We need the hull section that carries four fins on an underwater vehicle's tail, 20 a year, kept light. Stations run aft from its front face; angles run from the top towards port.

- Outside: 172.8 mm across at 0, 117.8 at 135.5, on a 1,150 mm arc.
- Front: a 150 mm O-ringed spigot enters 13 mm. Its flange has eight M3 threads on a 164.6 mm circle from 22.5°, and a 3 mm pin at 270°.
- Fin units at 55, every 90°: 25 mm sealing pilot, 40.5 mm flange seated 69 mm from the hull's axis, six M3 screws on a 31 mm circle, the first 30° from aft. Their 44 mm gears end 54.5 mm from the axis.
- Servo carrier: bears at 30.1; eight M4 screws on a 130 mm circle, 13° either side of each fin; 3 mm pins at 0° and 175°.
- Rear: a 108 mm O-ringed spigot, its face at 124.5, with eight M3 threads on a 97 mm circle, 15° either side of the diagonals, and a 3 mm pin at 0°. Screws come from inside.

Sea water, 6 bar.

The section is turned from thick 6061-T6 tube, then milled and hard-anodised for the sea water and the sealing bores.

The gears set the bore at the fins. A gear's corner reaches √(54.5² + 22²) = 58.8 mm from the axis, so a 60 mm radius clears it by 1.2 mm. That leaves 9 mm of metal under each flange seat, enough for blind M3 threads.

Between the seats, stepped pockets on the diagonals take out weight. Behind them the bore steps down with the taper and leaves at least 3 mm of wall, where 6 bar gives 0.6 × 63 / 3 = 13 MPa.

The eight front screws sit in 7 mm pockets that break out through the slope as ovals. I drill these into a square shoulder of the blank before the taper is turned, so the drill never meets a slanted face. They leave 2.3 mm over the widened bore behind the spigot.

A 5 mm inner flange takes the rear screws.

The model, in CadQuery:

```python
"""Fin cone, built about z, which runs aft; its front face is at z = 210, so stations here are 210 more than the brief's. +x is up and +y is to port."""

import math
import cadquery as cq


def polar(r, angle):
    return r * math.cos(math.radians(angle)), r * math.sin(math.radians(angle))


PITCH = {2: 0.4, 2.5: 0.45, 3: 0.5, 4: 0.7, 5: 0.8, 10: 1}
CLEARANCE = {2: 2.4, 2.5: 2.9, 3: 3.4, 4: 4.5, 5: 5.5}
LEAD_IN = 0.5
PIN_HOLE_D = 3.1
PIN_SEAT_D = 2.99
PIN_SEAT = 5
HULL_R = 90
CONE_X = 210
REAR_X = 345.5
CONE_R = 86.4
REAR_R = 58.9
CONE_ARC = 1150
CONE_SOCKET_R = 75
CONE_SCREW_R, CONE_POCKET_D = 82.3, 7
CONE_SCREW_SEAT = 216  # blunts the oval's tip, which would be a feather edge
CONE_ANGLES = [22.5 + 45 * k for k in range(8)]
CONE_PIN_ANGLE, CONE_PIN_DEPTH = 270, 3.5
FLANGE_POCKET_D = 41
FLANGE_PCD = 31
FLANGE_ANGLES = [30 + 60 * k for k in range(6)]
SEAT_BORE_D = 25
SEAT_THREAD = 5.8
SEAT_LEAD = 0.85
CONE_RECESS, CONE_BORE_R = ((76.5, 225), (CONE_SOCKET_R, 239)), 60
CONE_STEPS = ((67.5, 288), (66, 295), (64.5, 302), (62.5, 309), (CONE_BORE_R, 316))  # inside radius behind the seats, and the station where it begins
LOBES = ((74.5, 258), (73, 266), (71.5, 274), (70, 281), (68.5, CONE_STEPS[0][1]))  # lightening between the seats: radius, and the station that it reaches
LOBE_W, LOBE_SPAN = 17, 40
DIAGONALS = [45 + 90 * k for k in range(4)]
REAR_FLANGE_X, REAR_SPIGOT_X, REAR_BORE_R, REAR_SOCKET_R = 329.5, 334.5, 45, 54
REAR_SCREW_R = 48.5
REAR_ANGLES = [a + side * 15 for a in DIAGONALS for side in (-1, 1)]  # in pairs, where a driver passes the gears
REAR_PIN_ANGLE = 0
FIN_X = 265
FIN_ANGLES = [90 * k for k in range(4)]  # upper, port, lower, starboard
SEAT_Z = 69
MODULE = 1
PINION_TEETH = 28
GEAR_TEETH = 42
GEAR_CENTRES = MODULE * (PINION_TEETH + GEAR_TEETH) / 2
SERVO_NOSE = 10.1
SERVO_X = FIN_X - GEAR_CENTRES
CONE_STEP_X = SERVO_X + SERVO_NOSE
CARRIER_R = (58.5, 71.5)
CARRIER_SCREW_R = sum(CARRIER_R) / 2
CARRIER_THREAD = 9
CARRIER_ANGLES = [a + side * 13 for a in FIN_ANGLES for side in (-1, 1)]
CARRIER_PIN_ANGLES = (0, 175)  # not opposite, so that the servo carrier goes in one way only


def stepped(steps, end):
    """The corners of a stepped bore."""
    return [corner for (r, z0), z1 in zip(steps, [z for _, z in steps[1:]] + [end]) for corner in ((r, z0), (r, z1))]


CONE_INSIDE = [(CONE_SOCKET_R + 0.6, CONE_X), *stepped([(CONE_SOCKET_R, CONE_X + 1.6), *CONE_RECESS, (CONE_BORE_R, CONE_STEP_X), *CONE_STEPS, (REAR_BORE_R, REAR_FLANGE_X), (REAR_SOCKET_R, REAR_SPIGOT_X)], REAR_X - 1.4),
               (REAR_SOCKET_R + 0.6, REAR_X)]


def turned(outline):
    """A solid turned about z."""
    return cq.Workplane("XZ").polyline(outline).close().revolve(360, (0, 0, 0), (0, 1, 0)).val()


def drilled_depth(size, thread):
    """Depth of the tap drill's full diameter under a blind thread."""
    return thread + 1.6 * PITCH[size]


def tapped(workplane, points, size, thread):
    """Cutters for blind threads that go in against the workplane's normal."""
    core, deep = (size - PITCH[size]) / 2, drilled_depth(size, thread)
    tool = turned([(0, 0.1), (size / 2, 0.1), (size / 2, -thread), (core, -thread), (core, -deep), (0, -deep - core * math.tan(math.radians(31)))])
    return workplane.pushPoints(points).eachpoint(lambda place: tool.moved(place), True)


def bored(r, angles, d, z0, z1):
    """Cutters for plain holes on a bolt circle, from one station to another."""
    return (
        cq.Workplane("XY", origin=(0, 0, z0))
        .pushPoints([polar(r, a) for a in angles])
        .circle(d / 2)
        .extrude(z1 - z0)
    )


def lobes(r, reach):
    """Cutters for the curved slots between the seats."""
    inner, middle, half = r - LOBE_W, r - LOBE_W / 2, LOBE_SPAN / 2
    tip_r = math.hypot(middle, LOBE_W / 2)
    tip = half + math.degrees(math.atan2(LOBE_W / 2, middle))
    slots = cq.Workplane("XY", origin=(0, 0, CONE_STEP_X))
    for a in DIAGONALS:
        slots = (
            slots.moveTo(*polar(r, a - half))
            .threePointArc(polar(r, a), polar(r, a + half))
            .threePointArc(polar(tip_r, a + tip), polar(inner, a + half))
            .threePointArc(polar(inner, a), polar(inner, a - half))
            .threePointArc(polar(tip_r, a - tip), polar(r, a - half))
            .close()
        )
    return slots.extrude(reach - CONE_STEP_X)


cone = (
    cq.Workplane("XZ")
    .moveTo(CONE_R, CONE_X)
    .radiusArc((REAR_R, REAR_X), -CONE_ARC)
    .polyline(CONE_INSIDE[::-1], includeCurrent=True)
    .close()
    .revolve(360, (0, 0, 0), (0, 1, 0))
)
for r, reach in LOBES:
    cone = cone.cut(lobes(r, reach))

# Pocket, sealing bore with its lead-in, and six threads
seat_tool = turned([
    (0, HULL_R - SEAT_Z + 1),
    (FLANGE_POCKET_D / 2, HULL_R - SEAT_Z + 1),
    (FLANGE_POCKET_D / 2, 0),
    (SEAT_BORE_D / 2 + LEAD_IN, 0),
    (SEAT_BORE_D / 2, -SEAT_LEAD),
    (SEAT_BORE_D / 2, CONE_BORE_R - SEAT_Z - 3),
    (0, CONE_BORE_R - SEAT_Z - 3),
])
for a in FIN_ANGLES:
    plane = cq.Plane(origin=(*polar(SEAT_Z, a), FIN_X), xDir=(0, 0, -1), normal=(*polar(1, a), 0))
    cone = cone.cut(cq.Workplane(obj=seat_tool.moved(cq.Location(plane))))
    cone = cone.cut(tapped(cq.Workplane(plane), [polar(FLANGE_PCD / 2, b) for b in FLANGE_ANGLES], 3, SEAT_THREAD))

cone = (
    cone.cut(bored(CONE_SCREW_R, CONE_ANGLES, CONE_POCKET_D, CONE_SCREW_SEAT, FIN_X))  # oval where they break out
    .cut(bored(CONE_SCREW_R, CONE_ANGLES, CLEARANCE[3], CONE_X, CONE_SCREW_SEAT))
    .cut(bored(REAR_SCREW_R, REAR_ANGLES, CLEARANCE[3], REAR_FLANGE_X, REAR_SPIGOT_X))
    .cut(bored(CONE_SCREW_R, [CONE_PIN_ANGLE], PIN_HOLE_D, CONE_X, CONE_X + CONE_PIN_DEPTH))
    .cut(bored(REAR_SCREW_R, [REAR_PIN_ANGLE], PIN_HOLE_D, REAR_FLANGE_X, REAR_SPIGOT_X))
    .cut(tapped(cq.Workplane("YX", origin=(0, 0, CONE_STEP_X)), [polar(CARRIER_SCREW_R, a) for a in CARRIER_ANGLES], 4, CARRIER_THREAD))
    # Reamed for a pressed pin, with room for air under it
    .cut(bored(CARRIER_SCREW_R, CARRIER_PIN_ANGLES, PIN_SEAT_D, CONE_STEP_X, CONE_STEP_X + PIN_SEAT + LEAD_IN))
)

result = cone
```
